A motor-driven screw pushes the rod of an electric cylinder; this cover closes the rear end and holds the screw's bearings. Distances run rearwards from the joint face with the barrel.
- Barrel: bore 50 mm, four M8 threads on a 46.5 mm square. A gasket 0.5 thick and 1.8 wide follows the rim and wants a fifth of squeeze.
- Bearing pair, 35 mm across and 22 long, starting at 10 mm. A ring nut M40x1 clamps the outer rings and ends at 43.
- Ball nut, 37.95 mm across, reaches 2 mm into the cover.
- Rubber ring 47.4 mm across, 39 bore, 4 thick, free face 6 mm inside the barrel.
- Motor adapter: face at 34 mm, spigot 50 across and 9 high.
- Screw heads 11.8 mm across, 25 long, just below the adapter face.
- Breathing filter: disc 10 x 3 mm, on top.
- 5,000 N axially both ways, 300 N sideways on the shaft.
- 1,500 a year; dusty air.

The bearings must line up with the barrel, so their seat, bored through the shoulder's 29 mm opening, and the 49.95 mm centring step are turned in one chucking. The blank is sawn from a lobed bar of 6061-T6, and the finished cover is anodised.

The seat is 35 mm across and 21 long. The 22 mm pair stands 1 mm proud, so the ring nut clamps the rings and never bottoms. Ahead of it a shoulder 5.5 mm thick, open to 29 mm, takes the pull: 5,000 / (π × 35 × 5.5) = 8 MPa. In front of that a 39 mm chamber, reaching to 4.5 mm, clears the ball nut. The M40x1 thread leaves 5 mm of wall inside the 50 mm spigot.

A rebate 0.4 mm deep round the rim squeezes the gasket by a fifth; further in, metal meets metal, so the screws keep their clamping force.

The filter sits 0.3 mm below the top, over an 8 mm plenum that spreads the air. A 3 mm hole leads on into the shoulder's bore.

CAD program (CadQuery, mm):

```python
"""Rear cover."""

import cadquery as cq
import math

RIM_EDGE = 0.3
EDGE = 0.5
FINE_RELIEF = 2
FIT = 0.05
SIDE = 64
BULGE_D = 57
SQUARE = 46.5  # ISO 15552 size 50
VALLEY_ANGLE, VALLEY_R, CREASE = 27.5, 2.5, 19.5
VEE_OFFSET, VEE_ROOT, VEE_HIGH = 19, 29, 3.5  # grooves for switch clamps
RUNOUT_R, RUNOUT_ANGLE = 18, 36
REAR_L = 34
GASKET_GAP = 0.4
GASKET_INSET = 0.3
REBATE_W = 2.1
BORE, STEP_L = 50, 4  # the covers centre in the bore
BUFFER_D = 48
BUFFER_BORE = 39
BUFFER_SUNK = 2
M8_CLEAR = 8.5
HEAD_SUNK = 0.5
HEAD_L = 25
COUNTERBORE_D, COUNTERBORE_L = 13, HEAD_SUNK + HEAD_L
THROAT_D = 29
MOTOR_SPIGOT_D, MOTOR_SPIGOT_L = 50, 9
VENT_D, VENT_Z, VENT_SUNK = 10, 7, 0.3
VENT_T, VENT_HOLE, PLENUM_D, PLENUM_L = 3, 3, 8, 1.5
CHAMBER_Z, BEARING_Z = 4.5, 10  # the two sides of the bearing shoulder
BEARING_D = 35
BEARING_W = 11
RING_THREAD = 40
RING_DRAW = 1  # the outer rings stand proud of their seat
RING_Z, MOTOR_Z = BEARING_Z + 2 * BEARING_W, REAR_L + MOTOR_SPIGOT_L


def land(d, start, end, chamfer=0):
    """One diameter of a profile, chamfered at its start: positive on a shaft, negative in a bore."""
    lead = [(d - 2 * chamfer, start)] if chamfer else []
    return [*lead, (d, start + abs(chamfer) * (1 if end > start else -1)), (d, end)]


STEP = land(BORE - FIT, -STEP_L, 0, EDGE)
BUFFER_SEAT = land(BUFFER_D, -STEP_L, BUFFER_SUNK - STEP_L)
MOTOR_SPIGOT = land(MOTOR_SPIGOT_D, MOTOR_Z, REAR_L, EDGE)
CHAMBER = BUFFER_SEAT + land(BUFFER_BORE, BUFFER_SUNK - STEP_L, CHAMBER_Z)
BEARING_SEAT = land(BEARING_D, RING_Z - RING_DRAW, BEARING_Z, -EDGE) + land(THROAT_D, BEARING_Z, CHAMBER_Z)


def turn(profile):
    """Revolves a profile, closed to the axis."""
    points = [(0, profile[0][1]), *[(d / 2, z) for d, z in profile], (0, profile[-1][1])]
    return cq.Workplane("XZ").polyline(points).close().revolve(360, (0, 0, 0), (0, 1, 0))


def quarter(x, y, k):
    """A point after k quarter turns about the axis."""
    return [(x, y), (-y, x), (-x, -y), (y, -x)][k % 4]


def vee_places():
    return [
        cq.Location((0, 0, 0), (0, 0, 1), 90 * k) * cq.Location((x, VEE_ROOT, 0))
        for k in range(4)
        for x in (-VEE_OFFSET, VEE_OFFSET)
    ]


def lobed_section(inset=0):
    """Four corner lobes, three bulged sides and a flat top."""
    centre, top, bulge_r = SQUARE / 2, SIDE / 2 - inset, BULGE_D / 2 - inset
    crown = centre + (top - centre) * math.sqrt(0.5)
    valley_x = bulge_r * math.sin(math.radians(VALLEY_ANGLE))
    valley_y = bulge_r * math.cos(math.radians(VALLEY_ANGLE))

    outline = cq.Workplane("XY").moveTo(-centre, top)
    for k in (1, 2, 3):
        outline = (
            outline.threePointArc(quarter(crown, crown, k), quarter(centre, top, k))
            .lineTo(*quarter(CREASE, top, k))
            .lineTo(*quarter(valley_x, valley_y, k))
            .threePointArc(quarter(0, bulge_r, k), quarter(-valley_x, valley_y, k))
            .lineTo(*quarter(-CREASE, top, k))
            .lineTo(*quarter(-centre, top, k))
        )
    outline = outline.threePointArc((crown, crown), (centre, top)).close()

    face = cq.Face.makeFromWires(outline.val())
    valleys = [v for v in face.Vertices() if abs(v.Center().Length - bulge_r) < 0.01]
    face = face.fillet2D(VALLEY_R + inset, valleys)
    return cq.Workplane("XY").add(face.outerWire()).toPending()


def gasket_land():
    """What lies inside the gasket's rebate, as thick as the gasket's gap."""
    barrel = lobed_section(GASKET_INSET).extrude(-GASKET_GAP)
    vee = (
        cq.Workplane("XY")
        .polyline([(0, 0), (VEE_HIGH, VEE_HIGH), (-VEE_HIGH, VEE_HIGH)])
        .close()
        .extrude(-GASKET_GAP)
        .val()
    )
    for place in vee_places():
        barrel = barrel.cut(cq.Workplane(obj=vee.moved(place)))
    return barrel.faces(">Z").wires().toPending().offset2D(-REBATE_W).extrude(GASKET_GAP, combine=False)


def vee_runout():
    """The barrel's groove fades out in the cover: the track of a 90 degree cutter that rises on an arc."""
    sections = []
    for k in range(7):
        a = math.radians(RUNOUT_ANGLE * (k - 1) / 5)
        root = cq.Vector(0, 1 - math.cos(a), math.sin(a)) * RUNOUT_R
        flanks = [
            root + cq.Vector(side * math.sqrt(1 - math.tan(a) ** 2), 1, math.tan(a)) * VEE_HIGH
            for side in (1, -1)
        ]
        sections.append(cq.Wire.makePolygon([root, *flanks], close=True))
    return cq.Solid.makeLoft(sections)


def cover_blank(length, spigot):
    cover = lobed_section().extrude(length).faces(">Z").edges().chamfer(RIM_EDGE)
    runout = vee_runout()
    for place in vee_places():
        cover = cover.cut(cq.Workplane(obj=runout.moved(place)))
    return (
        cover.union(turn(STEP))
        .union(turn(spigot))
        .copyWorkplane(cq.Workplane("XY", origin=(0, 0, length)))
        .rarray(SQUARE, SQUARE, 2, 2)
        .cboreHole(M8_CLEAR, COUNTERBORE_D, COUNTERBORE_L)
    )


cover = cover_blank(REAR_L, MOTOR_SPIGOT)
cover = cover.cut(turn(land(RING_THREAD, MOTOR_Z, RING_Z - RING_DRAW) + BEARING_SEAT + CHAMBER[::-1]))

relief = (
    cq.Workplane("XY", origin=(0, 0, RING_Z - RING_DRAW))
    .circle((RING_THREAD + EDGE) / 2)
    .extrude(FINE_RELIEF)
)
rebate = cq.Workplane("XY").circle(SIDE).extrude(GASKET_GAP).cut(gasket_land())
cover = cover.cut(relief).cut(rebate)

cover = (
    cover.copyWorkplane(cq.Workplane("ZX", origin=(0, SIDE / 2, VENT_Z)))
    .pushPoints([(0, 0)])
    .cboreHole(VENT_HOLE, VENT_D + 2 * FIT, VENT_SUNK + VENT_T, SIDE / 2)
    .pushPoints([(0, 0)])
    .hole(PLENUM_D, VENT_SUNK + VENT_T + PLENUM_L)  # spreads the air over the filter
)

result = cover
```
